A hydraulic valve block on a trailer's control plate needs a neat front that keeps rain off its top. The block is 215 mm wide, 205 mm high and 92 mm deep. From the centre of its front face, two 63 mm gauges stand at 45 mm each side, 55 mm up; a 40 mm knob at 15 mm right, 25 mm down; and a 30 mm knob at 25 mm left, 15 mm down. M6 threads in the face lie 95 mm each side, 90 mm down. Valve ends 48 mm thick stick out past both sides, to 170 and 178 mm, and hoses leave at the bottom. It carries no load. 150 are made a year.

Valve ends and hoses take up both sides and the bottom, so only the front and the top can be covered. One 2 mm S235 sheet does it, laser-cut and folded once. The front is 252 x 224 mm, larger than the block all round, and the top flange runs back to 3 mm from the control plate, so it shelters all but the last 3 mm of the depth without rubbing; water running down the plate can still reach the block there. As drawn, then, the cover does not keep all rain off the top: once it is screwed on, the gap between flange and plate must be closed with a bead of silicone sealant, which is cut to take the cover off and laid anew afterwards.

The gauge holes are 66 mm across, and those for the knobs 44 and 34 mm, which gives each 1.5 to 2 mm of clearance. The two knobs stand so close that only about 2 mm of metal remains between their holes; with no load on the cover I accept that. Two M6 screws near the lower edge hold it, and it comes off without disturbing the hydraulics.

The model, in OpenSCAD:

```openscad
// Manifold cover. Origin: the middle of the block's back, on the control plate; x right, y up, z to the front.

$fn = 96;

THIN = 2;
BEND = 1.5;  // inside radius, in thicknesses
CLEAR_6 = 6.6;
MANIFOLD_DEPTH = 92;
COVER_HOLES = [[-95, -90], [95, -90]];
GAUGES = [[-45, 55], [45, 55]];
KNOB = [15, -25];

inside = BEND * THIN;
outside = inside + THIN;
top = 112 - outside;
eps = 0.1;

function arc(centre, r, from, to, steps = $fn / 4) =
    [for (i = [0 : steps])
        let (a = from + (to - from) * i / steps)
        centre + r * [cos(a), sin(a)]];

// The folded sheet, seen from the side
module cover() {
    bend_centre = [top, MANIFOLD_DEPTH - inside];
    rotate([90, 0, 90])
        linear_extrude(height = 2 * 126, center = true)
            polygon(concat(
                [[-112, MANIFOLD_DEPTH + THIN]],
                arc(bend_centre, outside, 90, 0),
                [[112, 3], [112 - THIN, 3]],
                arc(bend_centre, inside, 0, 90),
                [[-112, MANIFOLD_DEPTH]]
            ));
}

module holes(points, d) {
    for (p = points)
        translate([p[0], p[1], MANIFOLD_DEPTH - eps])
            cylinder(d = d, h = THIN + 2 * eps);
}

difference() {
    cover();
    holes(GAUGES, 66);
    holes([KNOB], 44);
    holes([[-25, -15]], 34);
    holes(COVER_HOLES, CLEAR_6);
}
```
